Three air cylinders need a common lid that also feeds them and hangs the gripper on the customer's machine. Datum: its underside, row centre.

- Barrels at x = 0, ±40.5: bore 28, O-ring 27.5 × 1 in a recess 29.5 × 1.2.
- M4 threads, 7 deep, start at z = −39 on a 29 mm square round each axis.
- Pistons stop at z = −3.3 on two 6 × 2 pads, y = ±10, and must land softly. A 12 × 4 steel slug on each axis faces them at z = −2.8.
- Customer: M5 in the top at each axis, y = ±10; M5 in face y = −20 at x = ±20, z = 7; M6 in face x = −60.5 at y = ±8, z = 6.9; G1/8 in face x = 60.5.
- Switches enter barrel slots, 6.5 wide inside and 5.5 at the mouth, from above, 3.35 mm off each axis toward +x, on the +y side.

Loads: 410 N of air per cylinder and 730 N of payload pull. Yearly need: 600.

Threads on four faces and a long air drilling point to milling: 6061 flat bar, five set-ups, anodised.

The plate is 15 mm thick. An 8 mm air gallery runs 93 mm in from the port at z = 7.1, leaving 1.9 mm of metal to the slugs' recesses and 3.9 mm above. From it one 1.5 mm hole drops into each cylinder. These small holes throttle the air, so the pistons land softly.

Spigots of 27.92 mm, 2.8 high, centre the barrels and seat their O-rings. Slug and pads sit in recesses in the spigots: the slug flush, the pads 0.5 proud.

Twelve M4 × 55 screws sit in counterbores 4.6 deep, so the customer's bracket lies flat. They pass 10.4 mm of plate and 39 mm of barrel, and engage 5.6 mm. Each carries (3 × 410 + 730) / 12 = 163 N.

Three notches, 4.8 deep in the +y edge, let switches slide into the barrels with the plate in place.

The model, in build123d:

```python
"""Top plate. Closes the three cylinders; carries the grip port and most of the mounting threads. z = 0 is its underside."""

import math
from build123d import *

PITCH, WIDTH, CORNER = 40.5, 40, 4.3
LENGTH = 2 * PITCH + WIDTH
UNITS = [(PITCH, 0), (0, 0), (-PITCH, 0)]
RING_H, FLANGE_H, LIP_H, WAIST_H, BLOCK_H, BARREL_H, TOP_H = 10.7, 7, 3.1, 6, 18.6, 39, 15
BASE_H = LIP_H + WAIST_H
Z_BASE = RING_H + FLANGE_H
Z_BLOCK = Z_BASE + BASE_H
Z_BARREL = Z_BLOCK + BLOCK_H
Z_TOP = Z_BARREL + BARREL_H
EDGE = 0.2
M5 = (5, 0.8, 4.2)
M6 = (6, 1, 5)
G18 = (9.728, 0.907, 8.8)  # G1/8, ISO 228-1
DRILL_POINT, LEAD_IN = 140, 0.3
TOP_MOUNT_Y, SIDE_MOUNT_X = 10, 20
SIDE_MOUNT_Z, SIDE_MOUNT_RISE = 34.4, 57
END_MOUNT_Z = 31.3
END_MOUNT_RISE = 60
END_MOUNT_Y_HIGH = 8
M5_DEPTH, M5_DRILLED, M6_DEPTH, M6_DRILLED = 8.6, 9.8, 9.5, 11  # to the tap's tip, which leaves 7 and 7.5 of full thread
GRIP_PORT_Z = 91.5
PORT_DEPTH, PORT_DRILLED = 10, 12  # to the tap's tip; the port takes a push-in fitting with a stud to ISO 16030, 6.5 long at most
GALLERY_D = 8  # air gallery, as wide as a drill of this reach must be
GRIP_GALLERY = 93
DROP_D, DROP_OFFSET = 1.5, 10  # from the grip gallery into each cylinder: a fixed throttle, so that each piston lands softly on its pads
TIE_SQUARE, TIE_CLEAR, TIE_CBORE_D, TIE_CBORE_H = 29, 4.5, 8, 4.6
SLOT_X = 3.35
SLOT_OPENING = 5.5
SLOT_W = 6.5
SLOT_LIP = 1
NOTCH_DEPTH, NOTCH_R = 4.8, 1.1
SPIGOT_D, SPIGOT_H = 27.92, 2.8
PAD_D, PAD_H, PAD_PROUD, PAD_Y = 6, 2, 0.5, 10
KEEPER_D, KEEPER_H = 12, 4  # flush with its spigot
GLUE = 0.1  # play of a bonded seat


def square(side):
    return [(x * side / 2, y * side / 2) for x, y in ((1, 1), (-1, 1), (-1, -1), (1, -1))]


def on_units(points, units=UNITS):
    return [(ux + x, uy + y) for ux, uy in units for x, y in points]


TIES = on_units(square(TIE_SQUARE))
TOP_MOUNTS = on_units([(0, TOP_MOUNT_Y), (0, -TOP_MOUNT_Y)])
PADS = on_units([(0, PAD_Y), (0, -PAD_Y)])
DROPS = [(PITCH - DROP_OFFSET, 0), (DROP_OFFSET, 0), (DROP_OFFSET - PITCH, 0)]


def side_mounts(z):
    return [Plane((x, -WIDTH / 2, z), z_dir=(0, -1, 0)) for x in (-SIDE_MOUNT_X, SIDE_MOUNT_X)]


def end_mounts(y, z):
    return [Plane((-LENGTH / 2, side * y, z), z_dir=(-1, 0, 0)) for side in (-1, 1)]


def port_face(z):
    return Plane((LENGTH / 2, 0, z), z_dir=(1, 0, 0))


def at_under(points, z):
    """Planes that look down, for holes in an underside."""
    return [Plane((x, y, z), z_dir=(0, 0, -1)) for x, y in points]


def point_height(d):
    return d / 2 / math.tan(math.radians(DRILL_POINT / 2))


class Drilled(BasePartObject):
    """A hole that ends in the drill's point, or flat; it may be tapped, and chamfered at its mouth."""

    def __init__(self, d, depth, thread=0, thread_depth=0, mouth=0, flat=False):
        r = (thread or d) / 2
        outline = [(0, 0), (r + mouth, 0)] + [(r, -mouth)] * bool(mouth)
        if thread:
            outline += [(r, -thread_depth), (d / 2, -thread_depth)]
        outline += [(d / 2, -depth), (0, -depth - (0 if flat else point_height(d)))]
        section = Face(Wire.make_polygon([(x, 0, z) for x, z in outline]))
        super().__init__(Solid.revolve(section, 360, Axis.Z), mode=Mode.SUBTRACT)


def tapped(thread, depth, drilled):
    Drilled(thread[2], drilled, thread[0], depth, LEAD_IN)


def plate_outline(length=LENGTH, inset=0):
    with BuildSketch() as outline:
        Rectangle(length - 2 * inset, WIDTH - 2 * inset)
        chamfer(outline.vertices(), CORNER - inset * (2 - math.sqrt(2)))
    return outline.sketch


def notch_outline():
    """The way in for a cylinder switch, over the barrel's T-slot."""
    floor = WIDTH / 2 - NOTCH_DEPTH
    with BuildSketch() as outline:
        with Locations((SLOT_X, floor)):
            RectangleRounded(SLOT_W, NOTCH_DEPTH - SLOT_LIP / 2, NOTCH_R, align=(Align.CENTER, Align.MIN))
        with Locations((SLOT_X, floor + NOTCH_DEPTH)):
            Rectangle(SLOT_OPENING, NOTCH_DEPTH)
    return outline.sketch


with BuildPart() as plate:
    with BuildSketch():
        add(plate_outline())
    extrude(amount=TOP_H)
    chamfer(plate.faces().filter_by(Axis.Z).edges(), EDGE)
    with BuildSketch(), Locations(*UNITS):
        add(notch_outline())
    extrude(amount=TOP_H, mode=Mode.SUBTRACT)
    with BuildSketch(), Locations(*UNITS):
        Circle(SPIGOT_D / 2)
    extrude(amount=-SPIGOT_H)
    chamfer(plate.edges().group_by(Axis.Z)[0], LEAD_IN)
    with Locations(*at_under(UNITS, -SPIGOT_H)):
        Drilled(KEEPER_D + GLUE, KEEPER_H, mouth=LEAD_IN, flat=True)
    with Locations(*at_under(PADS, -SPIGOT_H)):
        Drilled(PAD_D + GLUE, PAD_H - PAD_PROUD, mouth=LEAD_IN, flat=True)
    with Locations(*at_under(DROPS, -SPIGOT_H)):
        Drilled(DROP_D, SPIGOT_H + GRIP_PORT_Z - Z_TOP)
    with Locations((0, 0, TOP_H)):
        with Locations(*TIES):
            Drilled(TIE_CBORE_D, TIE_CBORE_H, mouth=LEAD_IN, flat=True)
            Hole(TIE_CLEAR / 2, TOP_H)
        with Locations(*TOP_MOUNTS):
            tapped(M5, M5_DEPTH, M5_DRILLED)
    with Locations(*side_mounts(SIDE_MOUNT_Z + SIDE_MOUNT_RISE - Z_TOP)):
        tapped(M5, M5_DEPTH, M5_DRILLED)
    with Locations(*end_mounts(END_MOUNT_Y_HIGH, END_MOUNT_Z + END_MOUNT_RISE - Z_TOP)):
        tapped(M6, M6_DEPTH, M6_DRILLED)
    with Locations(port_face(GRIP_PORT_Z - Z_TOP)):
        tapped(G18, PORT_DEPTH, PORT_DRILLED)
        Drilled(GALLERY_D, GRIP_GALLERY)

result = plate.part
```
